A crank pin stretches a strong extension spring once per operation of a breaker, 10,000 times in its life, and the spring's hook must not saw into the turning pin. Between them goes this part: the pin's greased journal is 11.94 mm in diameter and leaves 14.2 mm between an 18 mm shoulder and a clip, the hook is of 7.5 mm wire with an eye 34 mm wide inside, and the pull rises to 1760 N. The box is closed but sees frost and some dew, and 600 pieces a year are needed.

The hook should lie still while the pin turns, so the sliding has to happen in a proper bearing. This is a bush of CuSn12 bronze, turned from bar and reamed to 12 mm.

It is 14 mm wide, which leaves 0.2 mm of end play. The pressure on the journal is 1760 N / (12 × 13) mm² = 11 MPa, light for greased bronze.

The hook sits in a groove 8 mm wide, just over its 7.5 mm wire, between two 3 mm flanges that keep it from wandering off. The groove's floor is 20 mm in diameter and leaves 4 mm of bronze over the pin. The flanges are 28 mm across, so the bush still slips through the hook's 34 mm eye. Chamfers of 0.5 mm at the bore help it onto the pin.

CAD program (FreeCAD, mm):

```python
"""Spring eye bush. Lies still in the closing spring's hook, while the greased crank pin turns in it."""

import FreeCAD as App
import Part
from FreeCAD import Vector

EDGE = 0.5
PIN_D = 12
EYE_BUSH_D, EYE_BUSH_W, EYE_BUSH_GROOVE = 28, 14, (20, 8)  # the bush in the closing spring's hook


def contour(points):
    """Half the section of a round piece, as (radius, z)."""
    corners = [Vector(r, 0, z) for r, z in points]
    return Part.Face(Part.makePolygon(corners + corners[:1]))


floor, flange = EYE_BUSH_GROOVE[0], (EYE_BUSH_W - EYE_BUSH_GROOVE[1]) / 2
bore_r, outer_r = PIN_D / 2, EYE_BUSH_D / 2
section = contour([
    (bore_r + EDGE, 0),
    (outer_r - EDGE, 0),
    (outer_r, EDGE),
    (outer_r, flange),
    (floor / 2, flange),
    (floor / 2, EYE_BUSH_W - flange),
    (outer_r, EYE_BUSH_W - flange),
    (outer_r, EYE_BUSH_W - EDGE),
    (outer_r - EDGE, EYE_BUSH_W),
    (bore_r + EDGE, EYE_BUSH_W),
    (bore_r, EYE_BUSH_W - EDGE),
    (bore_r, EDGE),
])
bush = section.revolve(Vector(0, 0, 0), Vector(0, 0, 1), 360)

result = bush
Part.show(result)
```
